Oil at 104 MPa drives this ram out of a 40 mm cylinder to push a cutting blade, once per cut, in 3,000 tools a year. Measured from the cylinder's floor, where it rests, a wall stands at 59 with a 24 mm guide hole through it to 69.5, its mouth at 59 opened to 25.6 at 45 degrees, and the blade's seat must lie at 70.5. Travel must end at 21.25 mm by the ram meeting that wall, which it may do with the full 131 kN. A return spring, 38.5 outside and 31.5 inside, stands between wall and piston, 44 mm long at rest. The seal is a U-cup of 32 x 40 x 5.5 with a 1.5 mm back-up ring. The blade has a 9.9 mm stem, 12 long, with R0.5 at its root, and is held by an M5 set screw 6 mm from its seat. Oil enters through holes in the floor, up to 16.5 mm off the axis.

The ram is both piston and stop, so I turn it from 42CrMo4, harden it and grind the running faces. The piston is 15 long and 39.95 across; the rod is 23.9. Between them a 30 mm collar fits inside the spring and ends at 37.75, which is 59 less the travel.

On the stop, the collar's ring bears on about 192 mm2: 131 kN gives 680 MPa. Its root at the rod has R0.8. Behind its end face, the rod is weakest at the set screw's hole, where 335 mm2 remain beside the stem's hole: 390 MPa.

The U-cup and its ring snap over a low lip, 34 mm across, at the rear, so no split piston is needed; the oil always presses them forward. A recess 28 across and 1 deep in the rear face lets the oil spread at the start of a stroke. The stem's hole is 13 deep, with its mouth opened to 11.2 for the radius at the stem's root.

The model, in CadQuery:

```python
"""Ram. Cup and back-up ring snap over the low lip at its rear; the oil always presses them forward."""

import cadquery as cq

PLAY = 0.05  # of ground running fits, off the shaft
HUB_WALL = 110
ROOT_R = 0.8
SEAT_X, GAP, CLOSED_GAP = 37, 21.5, 0.25
BLADE_L = 20
TANG_HOLE = 10
TANG_L = 12
TANG_MOUTH = 11.2
FLAT_AT = 6
RAM_FACE = SEAT_X + 2 * BLADE_L + GAP
TRAVEL = GAP - CLOSED_GAP
BORE = 40
FLOOR_X = 169
PISTON_L, COLLAR_D, LIP_D, RECESS_D, ROD_D = 15, 30, 34, 28, 23.9
RAM_SEAL_D = 32
RAM_SEAL_AT = 2.5
RAM_SEAL_W = 7.5
RAM_L, COLLAR_L = FLOOR_X - RAM_FACE, FLOOR_X - HUB_WALL - TRAVEL


def turned(steps):
    """A solid of revolution through the corners (diameter, place along the axis)."""
    return (
        cq.Workplane("XZ")
        .polyline([(d / 2, at) for d, at in steps])
        .close()
        .revolve(360, (0, 0, 0), (0, 1, 0))
    )


def tang_hole(top, depth):
    """Countersunk for the radius at the tang's root."""
    return turned([(0, top), (TANG_MOUTH, top), (TANG_HOLE, top - (TANG_MOUTH - TANG_HOLE) / 2),
                   (TANG_HOLE, top - depth), (0, top - depth - 0.3 * TANG_HOLE)])


d, land = BORE - PLAY, RAM_SEAL_AT + RAM_SEAL_W
ram = turned([(0, 1), (RECESS_D, 1), (RECESS_D, 0), (RAM_SEAL_D - 0.5, 0), (LIP_D, RAM_SEAL_AT - 0.5), (LIP_D, RAM_SEAL_AT), (RAM_SEAL_D, RAM_SEAL_AT), (RAM_SEAL_D, land),
              (d, land), (d, PISTON_L - 0.5), (d - 1, PISTON_L), (COLLAR_D, PISTON_L),
              (COLLAR_D, COLLAR_L), (ROD_D, COLLAR_L), (ROD_D, RAM_L - 0.5), (ROD_D - 1, RAM_L), (0, RAM_L)])

# root of the rod, at the collar
ram = (
    ram.edges("%CIRCLE")
    .filter(lambda e: abs(e.Center().z - COLLAR_L) < 0.01 and abs(e.radius() - ROD_D / 2) < 0.01)
    .fillet(ROOT_R)
)

ram = ram.cut(tang_hole(RAM_L, TANG_L + 1))

# cross hole, from the +Y side into the tang hole
cross_hole = cq.Workplane("XZ", origin=(0, 0, RAM_L - FLAT_AT)).circle(5 / 2).extrude(-ROD_D)
ram = ram.cut(cross_hole)

result = ram
```
